This is the upper member of a glazed door, 540 wide and 22 thick, that slides in a sideboard and is taken out by lifting. Above it, a groove 9 wide and 12 deep runs along the cabinet's top, whose underside is 6 mm above the door's upper edge; the door must stay guided when it stands, and rise those 6 mm. The weight rests below, so the part only steadies the door. Its stiles are 52 wide, each with an open central slot 8 thick, 25 high and 40 long, and a 12 mm bevel, 4 deep, along the glass. The pane in its rubber channel, 460 wide and 7 thick, enters from behind and is held by 8 mm beads. Quantity: 1,000 a year.

Guiding and lifting share one tongue. It stands 11 mm above the rail's shoulder: 6 to cross the gap and 5 into the groove. Raised by 6 mm, it still has 1 mm left above it. At 7.8 thick it has 0.6 mm of play each side in the groove, and its edges are chamfered to enter easily.

I mould the rail from oak in lengths, tongue, bevel and glass rebate in one section, 37 mm high without the tongue. The tongue has the thickness of the tenons, so it runs on over them and guides the door across its full 540 mm. Routing away the cheeks at each end leaves a tenon 40 long and 25 high to glue into the stile, and the bevel is mitred to meet the stile's.

The part in CadQuery (millimetres):

```python
"""Top rail."""

import cadquery as cq

FIT = 0.2  # play of a glued joint
DOOR_W = 540
STILE = 52
TOP_RAIL = 37
STICKING = 12
DOOR_T = 22
CHEEK = 7
STICKING_DEPTH = 4
ARRIS = 1
TOP_TONGUE = 11
SIGHT_W = DOOR_W - 2 * STILE
GLAZED_W = SIGHT_W + 2 * STICKING


def trench(body, x, y, z):
    """Cuts away what lies within three ranges."""
    size = [abs(b - a) for a, b in (x, y, z)]
    return body.cut(cq.Workplane(origin=(min(x), min(y), min(z))).box(*size, centered=False))


def frame_section(width, tongue=0):
    """Moulding of stiles and rails, from the outer edge y = 0 to the glass: bevel in front, rebate behind."""
    flat, lip = width - STICKING, DOOR_T - CHEEK
    inner = [(flat, 0), (flat, lip), (width, lip), (width, DOOR_T - STICKING_DEPTH), (flat, DOOR_T)]
    if not tongue:
        return inner + [(ARRIS, DOOR_T), (0, DOOR_T - ARRIS), (0, ARRIS), (ARRIS, 0)]
    back, front = CHEEK + FIT / 2, lip - FIT / 2
    return inner + [(0, DOOR_T), (0, front), (ARRIS - tongue, front), (-tongue, front - ARRIS),
                    (-tongue, back + ARRIS), (ARRIS - tongue, back), (0, back), (0, 0)]


def door_rail(width, tongue):
    """The tongue runs on along the tenons, over the whole width of the door."""
    bar = cq.Workplane("YZ").polyline(frame_section(width, tongue)).close().extrude(DOOR_W / 2, both=True)
    for s in (-1, 1):
        for cheek in ((0, CHEEK + FIT / 2), (DOOR_T - CHEEK - FIT / 2, DOOR_T)):
            bar = trench(bar, (s * GLAZED_W / 2, s * DOOR_W / 2), (0, width), cheek)
        mitre = (
            cq.Workplane("XY")
            .polyline([(s * GLAZED_W / 2, width - STICKING), (s * GLAZED_W / 2, width), (s * SIGHT_W / 2, width)])
            .close()
            .extrude(DOOR_T)
        )
        bar = bar.cut(mitre)
    return bar


result = door_rail(TOP_RAIL, TOP_TONGUE)
```
